This lid closes an electrical housing on a robot tool and carries its sockets and circuit board. Datum: centre of the joint face, y along, z up.

- Housing: 133 × 50 mm; spigot 121.8 × 44.8 mm, corner radius 18.4, 2 mm high, centred at y = 3; M4 threads at (±61.5, ±19.5) and (−61.5, 6).
- Gaskets: 2 mm foam, 2.5 mm wide, squeezed by a third.
- Two sockets at y = −9.5 and −39.5, z = 0: M20 thread with flats 8.8 mm above and 9.2 mm below centre, which must not turn.
- Board: 115 × 38 mm, corner radius 15 mm, centred at y = 3, on 5 mm posts with 4 mm M3 studs at (−24.5, ±15), (7, −15), (56.5, 0).
- Dials: three 10 mm squares at y = 19.3, 32 and 44.7, knobs 11 mm ahead of the board, read through a clear window and set with it off; its M3 screws at (32 ± 21.5, ±20) enter 4 mm.
- Splash; cable tugs; 3 g.
- 400 a year.

Threads, flats and seals all sit in one piece, so it is milled from 6061-T6 plate in two set-ups and anodised black.

The front wall is 9 mm thick because M3 holes enter it from both sides. Each is drilled 7.5 mm deep for 5 mm of full thread, and 1.5 mm of metal stays, 0.75 mm at the drill's point, to keep coolant out. Behind the wall a 9.5 mm deep room holds the posts and board.

A rebate round the room, 3.35 mm deep, takes the 2 mm spigot and leaves 1.35 mm for the foam. The room's 16 mm corner radii leave metal for the M4 screws in the corners. Their heads sink 6.5 mm.

The dials need 35.4 mm of width, so the opening is 39 × 22 mm, with a 1.35 mm recess round it for the window's gasket. The socket holes copy the thread's two unequal flats with 0.05 mm of play, so a nut can be tightened without turning the socket.

CAD program (CadQuery, mm):

```python
"""Module lid. x = 0 is the joint face, and the front lies toward -x; z = 0 is the lower edge, 25 below the brief's datum."""

import cadquery as cq

PITCH = {3: 0.5, 4: 0.7, 5: 0.8, 6: 1.0, 8: 1.25, 10: 1.5}
TAP_DRILL = {3: 2.5, 4: 3.3, 5: 4.2, 6: 5.0, 8: 6.8, 10: 8.5}
CLEARANCE = {3: 3.4, 4: 4.5, 5: 5.5, 6: 6.6, 8: 9.0}
COUNTERBORE = {4: 7.5, 5: 9.5, 6: 11, 8: 14}
TAP_LEAD = 3  # pitches at a tap's tip that cut no full thread
LEAD = 0.3  # lead-in of small holes
GASKET_GAP = 1.35
GASKET_W = 2.5
MODULE_W = 133
MODULE_H = 50
MODULE_CORNER = 2
LID_L, LID_WALL, LID_EDGE = 18.5, 9, 1.5
ROOM_Y, ROOM_H, ROOM_R = (-55.5, 61.5), 40, 16  # a box spanner fits round the sockets' nuts
SPIGOT_H = 2
LID_M = 4
LID_SINK = 6.5
LID_SCREWS = [(y, z) for y in (-61.5, 61.5) for z in (5.5, 44.5)] + [(-61.5, 31)]
WINDOW_Y = 32
WINDOW_M = 3
WINDOW_PITCH = (43, 40)
OPENING_W, OPENING_H, OPENING_R = 39, 22, 3.5
SMALL_ENGAGED = 5  # full thread of the blind M3 holes in the lid's wall, 1 more than screws and studs take
SOCKET_Y = {4: -9.5, 5: -39.5}  # 7/8-16 UN sockets by their poles: auxiliary power, bus
SOCKET_M = 20
SOCKET_PLAY = 0.05
SOCKET_FLATS = (8.8, 9.2)
SOCKET_CORNER = 2.5
STANDOFFS = [(-24.5, -15), (-24.5, 15), (7, -15), (56.5, 0)]
MID_Z = MODULE_H / 2
ROOM_W, ROOM_MID = ROOM_Y[1] - ROOM_Y[0], sum(ROOM_Y) / 2
WINDOW_SCREWS = [(u * WINDOW_PITCH[0] / 2, v * WINDOW_PITCH[1] / 2) for u in (-1, 1) for v in (-1, 1)]


def tapped_holes(body, plane, points, m, thread, drilled):
    """Tapped holes with a lead-in, sunk into the body from a workplane."""
    return (
        body.copyWorkplane(plane)
        .pushPoints(points)
        .cskHole(m, m + 2 * LEAD, 90, thread)
        .copyWorkplane(plane)
        .pushPoints(points)
        .hole(TAP_DRILL[m], drilled)
    )


def blind_depths(m, engaged):
    """How deep a blind hole is tapped and drilled for a screw that goes so far in."""
    return engaged + TAP_LEAD * PITCH[m], engaged + (TAP_LEAD + 2) * PITCH[m]


def rounded_rect(width, height, radius):
    return cq.Sketch().rect(width, height).vertices().fillet(radius).reset()


def room_outline(grow=0):
    """The room's outline, about its middle."""
    return rounded_rect(ROOM_W + 2 * grow, ROOM_H + 2 * grow, ROOM_R + grow)


def socket_section(grow=0):
    """A socket's panel thread between its two flats."""
    upper, lower = SOCKET_FLATS
    return (
        cq.Sketch()
        .circle(SOCKET_M / 2 + grow)
        .push([(0, (upper - lower) / 2)])
        .rect(2 * SOCKET_M, upper + lower + 2 * grow, mode="i")
        .reset()
        .vertices("<Y or >Y")
        .fillet(SOCKET_CORNER + grow)
        .reset()
    )


lid = (
    cq.Workplane("YZ")
    .center(0, MID_Z)
    .rect(MODULE_W, MODULE_H)
    .extrude(-LID_L)
    .edges("|X")
    .fillet(MODULE_CORNER)
    .faces("<X")
    .edges()
    .fillet(LID_EDGE)
    .faces(">X")
    .edges()
    .chamfer(LEAD)
)

# rebate for the spigot and the gasket, and the room
room = cq.Workplane("YZ").center(ROOM_MID, MID_Z)
lid = lid.cut(room.placeSketch(room_outline(GASKET_W)).extrude(-SPIGOT_H - GASKET_GAP))
lid = lid.cut(room.placeSketch(room_outline()).extrude(LID_WALL - LID_L))

# opening over the dials, with its gasket's recess
lid = lid.cut(
    cq.Workplane("YZ")
    .center(WINDOW_Y, MID_Z)
    .placeSketch(rounded_rect(OPENING_W, OPENING_H, OPENING_R))
    .extrude(-LID_L)
)
lid = lid.cut(
    cq.Workplane("YZ", origin=(-LID_L, 0, 0))
    .center(WINDOW_Y, MID_Z)
    .placeSketch(rounded_rect(OPENING_W + 2 * GASKET_W, OPENING_H + 2 * GASKET_W, OPENING_R + GASKET_W))
    .extrude(GASKET_GAP)
)

# panel holes, whose flats clock the sockets
for y in SOCKET_Y.values():
    lid = lid.cut(
        cq.Workplane("YZ").center(y, MID_Z).placeSketch(socket_section(SOCKET_PLAY)).extrude(-LID_L)
    )

front = cq.Workplane("ZY", origin=(-LID_L, 0, 0))  # local x is z, local y is y
floor = cq.Workplane("YZ", origin=(LID_WALL - LID_L, 0, 0))
lid = (
    lid.copyWorkplane(front)
    .pushPoints([(z, y) for y, z in LID_SCREWS])
    .cboreHole(CLEARANCE[LID_M], COUNTERBORE[LID_M], LID_SINK, LID_L)
)
small_depths = blind_depths(WINDOW_M, SMALL_ENGAGED)
lid = tapped_holes(lid, front, [(MID_Z + v, WINDOW_Y + u) for u, v in WINDOW_SCREWS], WINDOW_M, *small_depths)
lid = tapped_holes(lid, floor, [(u, MID_Z + v) for u, v in STANDOFFS], WINDOW_M, *small_depths)

result = lid
```
